Four glass cylinder lenses sit in a row on a sliding carrier in a stage light. They need holding down and centring without glue, and without chipping the glass.

- Each lens is 32 mm long (along the row) and 30 mm wide. Its flat face is down; the sides are 2 mm high and the top is curved to a 25.8 mm radius, 6.8 mm high at the crown.
- Lens pitch: 63 mm.
- Fixing: two M3 standoffs, 3 mm high above the lenses' seat, on the row's centreline, 63 mm each side of the middle.
- Light passes up through the lenses; keep most of the curved face clear.
- The light hangs either way up, travels in cases, and warms up close to the emitters.
- 4,000 a year, two to a light.

Glass thickness varies and the light gets shaken, so the hold-down must be springy. I use a flat strip of 0.5 mm stainless spring steel 301, laser cut, 227 x 38 mm with 3 mm corners. It needs no bends and no coating.

Four windows let the curved tops through. Each is 28 mm wide, and at the middle of each long edge a round tab reaches in to meet the glass 12 mm from the lens's centreline. The curve is 3.8 mm high there, while the standoffs hold the strip at 3 mm. Screwing it down therefore bends the strip by about 0.8 mm, and that is the clamping force: about 4 N on each of the outer two lenses and 5 N on each of the inner two, some thirty times the weight of a 13 g lens. Both tabs bear on the slope of the curve, which also centres the lens across the row.

Along the row each window is 32.4 mm long, 0.2 mm clear of the glass at each end. The two screws stand between the lenses, in webs over 30 mm wide.

The tabs are there because only the two screws pull the strip down. Straight window edges, 13.2 mm from the centreline, would touch each lens only at the end beside a screw, then run on upward and stand up to about 0.5 mm clear of the far end, so the glass could tip and rattle when the light hangs the other way up or travels. The tabs press each lens at its middle instead. They are round because the bent strip slopes along the row, and a square tab would bear on the glass with one corner. Beside the tabs the window's edge is 14 mm from the centreline, where the curve is only 2.7 mm high, so it stays clear of the glass.

The model, in OpenSCAD:

```openscad
// Retainer. A spring strip whose windows centre four field lenses and press them on the carrier.

$fn = 96;

PITCH = 63;
FIELD_L = 32;
FIELD_W = 30;
RETAINER_T = 0.5;
RETAINER_V = 14; // the windows' long edges clear the lenses' curves
TAB_V = 12; // the tabs press 0.8 on the curves, at the middle of each lens
TAB_R = 3; // round, so that no corner bears on the glass
CLEAR_3 = 3.4;

module strip() {
    offset(r = 3)
        offset(delta = -3)
            square([3 * PITCH + FIELD_L + 6, FIELD_W + 8], center = true);
}

module window() {
    difference() {
        square([FIELD_L + 0.4, 2 * RETAINER_V], center = true);
        for (y = [-1, 1])
            translate([0, y * (TAB_V + TAB_R)])
                circle(r = TAB_R);
    }
}

linear_extrude(height = RETAINER_T)
    difference() {
        strip();
        for (i = [-1.5 : 1.5])
            translate([i * PITCH, 0])
                window();
        for (x = [-PITCH, PITCH])
            translate([x, 0])
                circle(d = CLEAR_3);
    }
```
